For the rotor core of an eight-pole servo motor we need one sheet design that builds the whole 110 mm length.

The core is shrunk on a 36.06 mm shaft seat. Around it go four rings of eight curved magnets, glued on. Each magnet has a 34 mm inner radius and is 3 mm thick, 22 mm wide with parallel sides, and 27.3 mm long. Magnets must sit evenly at 45° while the glue sets. A bandage over them follows their outer surface, at 37 mm radius, and nothing may press into it.

The core is built as four equal packs, one per magnet ring. Each must be turned 3.75° from the last, set by a straight 3 mm rod during assembly, using identical sheets.

The flux in the rotor hardly changes as it turns at 3,000 rpm. Low inertia is welcome. Production is 5,000 motors a year.

Nearly steady flux causes little iron loss, so ordinary 0.5 mm M400-50A is enough. That makes 220 sheets a motor and 1.1 million a year, from a progressive die.

The sheet is 68 mm across with a 36 mm bore, 0.06 mm under the shaft seat. Between magnets stand eight nibs, 3.4 mm wide and 0.8 mm high. They leave about 0.45 mm beside each magnet's edge and stay well below the bandage.

Eight 8 mm holes on a 49 mm circle lie behind the pole centres, where the flux divides to both sides and needs least iron. They remove about 0.34 kg from the core and act as pilots in the die.

Four 3 mm index holes sit on a 56 mm circle, one in each quarter, each offset by a further 3.75°. Turning every pack by a quarter brings a different hole onto the rod and sets the step.

The part in build123d (millimetres):

```python
"""Rotor lamination."""

from math import cos, radians, sin
from build123d import *

CORE_D = 68
CORE_SEAT_D = 36
SHEET_T = 0.5
POLES = 8
TILES = 4
SKEW_STEP = 3.75  # four packs, each with its ring of magnets, are stepped by a quarter of the 15 degree cogging period
SKEWS = [(k - (TILES - 1) / 2) * SKEW_STEP for k in range(TILES)]
INDEX_CIRCLE, INDEX_D = 56, 3
NIB_W, NIB_H, NIB_R = 3.4, 0.8, 0.3
CORE_HOLE_CIRCLE, CORE_HOLE_D = 49, 8


def polar(radius, angle):
    return radius * cos(radians(angle)), radius * sin(radians(angle))


POLE_ANGLES = [360 / POLES * k for k in range(POLES)]
CORE_HOLES = [polar(CORE_HOLE_CIRCLE / 2, a) for a in POLE_ANGLES]
PACK_ANGLES = [skew - 90 * k for k, skew in enumerate(SKEWS)]
INDEX_HOLES = [polar(INDEX_CIRCLE / 2, 180 / POLES - a) for a in PACK_ANGLES]

with BuildPart() as lamination:
    with BuildSketch():
        Circle(CORE_D / 2)
        with PolarLocations(CORE_D / 2, POLES, 180 / POLES):  # nibs locate the magnets
            RectangleRounded(2 * NIB_H, NIB_W, NIB_R)
        Circle(CORE_SEAT_D / 2, mode=Mode.SUBTRACT)
        with Locations(*CORE_HOLES):
            Circle(CORE_HOLE_D / 2, mode=Mode.SUBTRACT)
        with Locations(*INDEX_HOLES):
            Circle(INDEX_D / 2, mode=Mode.SUBTRACT)
    extrude(amount=SHEET_T)

result = lamination.part
```
